- Lower half of the clamp that holds a drone's lift motor on its tail boom; 200 a year.
- Datum: where the rotor's vertical axis crosses the boom's axis.
- Boom: a thin tube, 22 across, which must be gripped without play.
- Upper half: 42 across the boom and 46 along it, with 6 mm corners. Its underside is 0.5 above the datum. It has M3 threads, 8.5 deep, at 17.5 to each side and 15 fore and aft.
- The rotor pulls up with 50 N and twists with 1.2 N m about its axis.
- The part hangs in the rotor's wash, in vibration, rain and dust.

The rotor lifts the upper half away from the boom, so this strap carries the 50 N under the tube, 12.5 N at each screw. The rest of its work is grip.

It is milled from 6061-T6 in two set-ups: the boom's seat, holes and outline first, then the back. It is anodised.

Its ears stop 0.5 below the boom's axis. That leaves a 1 mm gap to the upper half, so the screws squeeze the tube and not the ears. The ears are 5 thick; an M3 × 12 screw then has 6 mm left for the thread.

Between the ears the back is round and 2.5 thick, which saves weight against a square block. Fillets of 1.5 join it to the ears and still leave about 1.5 beside each screw head. The outline matches the upper half.

The part in CadQuery (millimetres):

```python
"""Rear motor strap. Lower half of the clamp: a round back between two ears."""

import cadquery as cq

M3_CLEAR = 3.4
REAR_BOOM_D = 22
CLAMP = (42, 46)
CLAMP_R = 6
CLAMP_GAP = 0.5
CLAMP_SCREWS = (35, 30)
CLAMP_EAR = 5
CLAMP_BACK = 2.5
CLAMP_FILLET = 1.5


def pad(x, y, width, length, z0, z1, r):
    """An upright prism with round corners."""
    return (
        cq.Workplane("XY", origin=(x, y, z0))
        .rect(width, length)
        .extrude(z1 - z0)
        .edges("|Z")
        .fillet(r)
    )


back = cq.Workplane("XZ").circle(REAR_BOOM_D / 2 + CLAMP_BACK).extrude(CLAMP[1], both=True)
ears = (
    cq.Workplane("XZ")
    .center(0, -CLAMP_GAP - CLAMP_EAR / 2)
    .rect(CLAMP[0] + 2, CLAMP_EAR)
    .extrude(CLAMP[1], both=True)
)
boom = cq.Workplane("XZ").circle(REAR_BOOM_D / 2).extrude(CLAMP[1], both=True)
screws = (
    cq.Workplane("XY")
    .rect(*CLAMP_SCREWS, forConstruction=True)
    .vertices()
    .circle(M3_CLEAR / 2)
    .extrude(-20)
)

strap = (
    back.union(ears)
    .edges("|Y")
    .filter(lambda e: e.Center().z < -CLAMP_EAR and abs(e.Center().x) < CLAMP[0] / 2)
    .fillet(CLAMP_FILLET)
    .cut(boom)
    .intersect(pad(0, 0, *CLAMP, -20, -CLAMP_GAP, CLAMP_R))
    .cut(screws)
)

result = strap
```
